A servo motor's encoder needs a lid that also carries two cable plugs. Depths run rearward from the lid's mounting face; x and y start at the shaft axis.

- The motor offers a round deck, 46.94 mm across and 2.5 high, with a 47 x 1 O-ring around it, and M2.5 threads at (±27, ±17).
- Spring pins, 2.5 mm, at (-17, ±27) must stay reachable with a punch.
- Inside: a board 42.4 mm across, with parts to 14.4 deep and flat cables to 15.1.
- Plug A seats at y = 27.7: base 18.4 x 10, centred 7.6 deep. Plug B seats at x = -24.6: base 19.2 x 9.8, centred 9.4 deep.
- Each plug has an 11.6 x 5.4 stub, centred 8.5 deep, held by a 15 mm wide fork bearing on a flat 21.5 from the axis. Pull: 50 N.
- At most 30 mm deep overall; corners clear for M5 screw heads on a 70 mm circle.
- 20,000 a year; IP40.

Two plug seats, inner ledges and a sealed rim in one piece suit die-cast A380. The main die opens along the shaft, and one slide forms each plug opening.

The body has four flats, 52.4 mm apart, joined by arcs of 58 mm. Against a 46.4 mm room those arcs would leave corners about 6 mm thick. Four grooves on each, 1.8 wide, bring the wall to between 2 and 3.5 mm at their floors and leave fins that run with the draw. The finned body has 1° of draft, the room 2°.

The inner floor lies 15.2 deep, just behind the cables, and is 1.8 mm thick. The windows measure 12 x 5.8 at their inner ends, and flat ledges there carry the forks.

After casting, a 47 mm pilot bore and a gland 0.8 deep are turned. The four screw holes are 2.9 mm; two open 2.5 mm holes give the punch its way to the pins.

CAD program (CadQuery, mm):

```python
"""Cover. Its mounting face lies at z = -60, and its depth runs toward -Z."""

import math
import cadquery as cq

FRAME = 60
SINK = 0.4  # the two open holes for the punch are countersunk from behind
LUG, RELIEF_R, LUG_R = 20.2, 4.6, 2.5  # the corner reliefs clear M5 socket heads and their key
DRAFT = 1
CORE_DRAFT = 3
LEAD_IN = 0.3
ROOM_DRAFT = 2
LUG_OUT, LUG_SIDE = 27, 17
COVER_SCREWS = [(x, y) for x in (-LUG_OUT, LUG_OUT) for y in (LUG_SIDE, -LUG_SIDE)]
DOWELS = [(-LUG_SIDE, LUG_OUT), (-LUG_SIDE, -LUG_OUT)]
TIE_HOLE = 2.9
DOWEL_D = 2.5
GLAND_W = 1.25
GLAND_DEEP = 0.8
BELL_REAR = -60
DECK_D = 47
COVER_FLANGE, COVER_REAR, COVER_WALL, COVER_AF, COVER_D = 2.5, -77, 1.8, 52.4, 58
COVER_ROOT = BELL_REAR - COVER_FLANGE
GROOVES, GROOVE_PITCH, GROOVE_W, GROOVE_FLOOR, FIN_R, FIN_END = 4, 3.7, 1.8, 25.5, 0.6, 1.3
BOSS_D, BOSS_H, PAD_W, PAD_REAR, PAD_TOP, PAD_R = 23.5, 1.2, 21, -73.8, 27.7, 1
COVER_ID, COVER_PILOT_L = 46.4, 2.8
LEDGE, LEDGE_FRONT = 21.5, -63.1  # a flat behind each plug, on which its fork lies
TOP_Z = -67.6
SIDE_Z = -69.4
SIDE_SEAT = 24.6
SIDE_RECESS = (19.8, 10.4)
WINDOW = (12, 5.8)
WINDOW_Z = -68.5


def level(z):
    return cq.Workplane("XY", origin=(0, 0, z))


def lean(depth, angle):
    return abs(depth) * math.tan(math.radians(angle))


TOP_PANEL = cq.Plane((0, PAD_TOP, TOP_Z), (1, 0, 0), (0, 1, 0))
SIDE_PANEL = cq.Plane((-SIDE_SEAT, 0, SIDE_Z), (0, 1, 0), (-1, 0, 0))


def body_outline():
    """The flange's outline: a square with relieved corners."""
    inner = LUG + 1
    return (
        cq.Sketch()
        .rect(FRAME, FRAME)
        .rarray(2 * LUG + FRAME, 2 * LUG + FRAME, 2, 2)
        .rect(FRAME, FRAME, mode="s")
        .reset()
        .vertices(cq.selectors.BoxSelector((-inner, -inner, -1), (inner, inner, 1)))
        .fillet(RELIEF_R)
        .reset()
        .vertices(">X or <X or >Y or <Y")
        .fillet(LUG_R)
        .reset()
    )


def ledge(panel):
    """Where the flat behind a plug lies in its panel's plane: it leans with the draft of the cover's core."""
    place = (0, panel.origin.z - WINDOW_Z, LEDGE - panel.origin.dot(panel.zDir))
    return cq.Location(place, (1, 0, 0), -ROOM_DRAFT)


def window(panel):
    """A plug's opening, from its seat inward, with the draft of the slide that forms it."""
    _, shift, deep = ledge(panel).toTuple()[0]
    width, height = [size + 2 * lean(deep, CORE_DRAFT / 2) for size in WINDOW]
    outline = cq.Sketch().push([(0, shift)]).rect(width, height).reset().vertices().fillet(0.8).reset()
    return cq.Workplane(panel).placeSketch(outline).extrude(deep - 0.5, taper=CORE_DRAFT / 2)


def rounded_end(side, size):
    """What a rounding takes off the cover's rear edge, where its side lies so far from the axis at the root."""
    edge = side - lean(COVER_REAR - COVER_ROOT, DRAFT)
    on_side, on_end = (edge + 0.1, COVER_REAR + 1.5 * size), (edge - size - 0.3, COVER_REAR - 0.1)
    return (
        cq.Workplane("XZ")
        .moveTo(*on_side)
        .lineTo(edge + 1, COVER_REAR - 0.1)
        .lineTo(*on_end)
        .radiusArc(on_side, -2.2 * size)
        .close()
    )


def cover_outside():
    # Four grooves on each slanted side leave the fins standing
    grooves = [
        cq.Location((0, 0, 0), (0, 0, 1), 45 + 90 * side)
        * cq.Location((GROOVE_FLOOR + 3, (i - (GROOVES - 1) / 2) * GROOVE_PITCH, 0))
        for side in range(4)
        for i in range(GROOVES)
    ]
    section = (
        cq.Sketch()
        .circle(COVER_D / 2)
        .rect(COVER_AF, COVER_AF, mode="i")
        .push(grooves)
        .rect(6, GROOVE_W, mode="s")
        .reset()
        .vertices()
        .fillet(FIN_R)
        .reset()
    )
    part = level(COVER_ROOT).placeSketch(section).extrude(COVER_REAR - COVER_ROOT, taper=DRAFT)
    part = part.cut(rounded_end(COVER_D / 2, FIN_END).revolve(360, (0, 0), (0, 1)))
    side_end = rounded_end(COVER_AF / 2, FIN_R).extrude(COVER_D / 2, both=True)
    for side in range(4):
        part = part.cut(side_end.rotate((0, 0, 0), (0, 0, 1), 90 * side))

    flange = (
        level(BELL_REAR)
        .placeSketch(body_outline())
        .extrude(-COVER_FLANGE, taper=2 * DRAFT)
        .faces("<Z")
        .edges()
        .fillet(0.5)
    )
    boss = level(COVER_REAR).circle(BOSS_D / 2).extrude(-BOSS_H, taper=10).faces("<Z").edges().fillet(0.8)
    part = (
        part.union(flange)
        .union(boss)
        .edges("%CIRCLE")
        .filter(lambda e: abs(e.radius() - BOSS_D / 2) < 0.01)
        .fillet(0.5)
    )

    # Pad for plug A
    pad = (
        level(COVER_ROOT)
        .center(0, PAD_TOP - 1)
        .rect(PAD_W + 0.4, 4)
        .extrude(PAD_REAR - COVER_ROOT, taper=DRAFT)
        .faces("<Z")
        .edges("|Y")
        .fillet(PAD_R)
        .cut(cq.Workplane("XY", origin=(0, PAD_TOP + 5, TOP_Z)).box(FRAME, 10, FRAME))
        .faces(">Y")
        .edges()
        .filter(lambda e: e.Center().z < COVER_ROOT - 0.01)
        .fillet(0.3)
    )
    return part.union(pad)


def cover_room():
    floor = COVER_REAR + COVER_WALL
    room = level(BELL_REAR).circle(COVER_ID / 2).extrude(floor - BELL_REAR, taper=ROOM_DRAFT)
    for panel in (TOP_PANEL, SIDE_PANEL):
        place = cq.Location(panel) * ledge(panel) * cq.Location((0, WINDOW_Z - LEDGE_FRONT, 0))
        room = room.cut(cq.Workplane(cq.Plane(place)).box(COVER_ID, COVER_ID, 5, centered=(True, False, False)))
    room = room.faces("<Z").edges().fillet(1)
    return room.union(level(floor).circle(BOSS_D / 2 - COVER_WALL).extrude(-BOSS_H, taper=30))


def side_opening():
    recess = cq.Sketch().rect(*SIDE_RECESS).vertices().fillet(0.5).reset()
    return cq.Workplane(SIDE_PANEL).placeSketch(recess).extrude(2, taper=-CORE_DRAFT).union(window(SIDE_PANEL))


seat, pilot = BELL_REAR - GLAND_DEEP, DECK_D / 2
gland = (
    cq.Workplane("XZ")
    .polyline([(0, BELL_REAR), (pilot + GLAND_W, BELL_REAR), (pilot + GLAND_W, seat), (pilot + LEAD_IN, seat), (pilot, seat - LEAD_IN),
               (pilot, BELL_REAR - COVER_PILOT_L), (0, BELL_REAR - COVER_PILOT_L)])
    .close()
    .revolve(360, (0, 0), (0, 1))
)
rear = cq.Workplane(cq.Plane((0, 0, COVER_ROOT), (1, 0, 0), (0, 0, -1)))

result = (
    cover_outside()
    .cut(cover_room())
    .cut(window(TOP_PANEL))
    .cut(side_opening())
    .cut(gland)
    .copyWorkplane(level(BELL_REAR))
    .pushPoints(COVER_SCREWS)
    .hole(TIE_HOLE, COVER_FLANGE)
    .copyWorkplane(rear)
    .pushPoints(DOWELS)
    .cskHole(DOWEL_D, DOWEL_D + 2 * SINK, 90, COVER_FLANGE)  # a punch reaches the rear dowels through these
)
```
